- Upper end of a hydraulic lifting ram, which carries a ball under the carriage.
- Datum: the ram's top face. The ram is 25.4 mm across, with an M10 thread 19 mm deep in its soft core.
- A loose 16 mm ball sits on the head, its centre 13.5 mm above the datum. The plate above it begins at 18.75 mm and rests on the ball by the lower edge of a 12 mm hole, on the ram's axis.
- Ram and head turn under the carriage as the truck is steered.
- A tube of 27.1 mm bore surrounds the head. An M6 screw through its wall, centred 3.75 mm above the datum, ends 11 mm from the axis. It must keep the head from leaving the tube, yet let it turn.
- Greatest load: 3.9 kN down.
- Wet stores; 400 a year.

The head has three jobs: seat the ball, pass the load to the ram, and catch the screw. It is turned from C45 and zinc plated, with a 16 mm long M10 stud for the ram's thread.

A neck 21 mm across and 7.5 mm high leaves 0.5 mm beside the screw's tip and 0.75 mm above and below it, so the head turns freely. The 25 mm collar above can't pass the screw, yet has 1 mm to spare in the tube.

The ball sits in a drilled pocket, 16.5 mm across and 7 mm deep. The drill's cone centres it, and the wall keeps it from rolling out. The head is 16.1 mm high, 2.7 mm below the plate, so only the ball touches.

The load goes through the neck's shoulder, not the thread: 3.9 kN on about 256 mm² is 15 MPa. Two flats, 19 mm apart on the neck, take a spanner.

The part in OpenSCAD (millimetres):

```openscad
// Ram head.

$fn = 96;

POINT = tan(31);  // length of a drill's point, per mm of radius
HEAD_Z = 908;
BALL_D = 16;
SOCKET_D = 12;
CUP_L = 22;
CUP_SCREW = 7;
RAM_THREAD = 10;
DIMPLE_D = 16.5;
DIMPLE = 7;
// the ram's head
KNOB_D = 25;
KNOB_NECK_D = 21;
KNOB_NECK = 7.5;
KNOB_FLATS = 19;
KNOB_STUD = 16;
RELIEF = 3.15;
BALL_Z = HEAD_Z - sqrt(pow(BALL_D, 2) - pow(SOCKET_D, 2)) / 2;
KNOB_Z = HEAD_Z - CUP_L + CUP_SCREW - KNOB_NECK / 2;
KNOB_H = BALL_Z - BALL_D / 2 * norm([1, POINT]) + DIMPLE_D / 2 * POINT + DIMPLE - KNOB_Z;

CHAMFER = 1;
eps = 0.01;

module stud() {
    translate([0, 0, -KNOB_STUD]) {
        cylinder(h = CHAMFER, r1 = RAM_THREAD / 2 - CHAMFER, r2 = RAM_THREAD / 2);
        translate([0, 0, CHAMFER])
            cylinder(h = KNOB_STUD - RELIEF - CHAMFER, d = RAM_THREAD);
    }
}

module groove() {
    translate([0, 0, -RELIEF - eps])
        cylinder(h = RELIEF + 2 * eps, d = RAM_THREAD - 2.3);
}

module neck() {
    linear_extrude(KNOB_NECK + eps)
        intersection() {
            circle(d = KNOB_NECK_D);
            square([KNOB_FLATS, 2 * KNOB_FLATS], center = true);
        }
}

module knob() {
    translate([0, 0, KNOB_NECK])
        cylinder(h = KNOB_H - KNOB_NECK, d = KNOB_D);
}

module dimple() {
    rotate_extrude()
        polygon([
            [0, KNOB_H + eps],
            [DIMPLE_D / 2, KNOB_H + eps],
            [DIMPLE_D / 2, KNOB_H - DIMPLE],
            [0, KNOB_H - DIMPLE - DIMPLE_D / 2 * POINT]
        ]);
}

difference() {
    union() {
        stud();
        groove();
        neck();
        knob();
    }
    dimple();
}
```
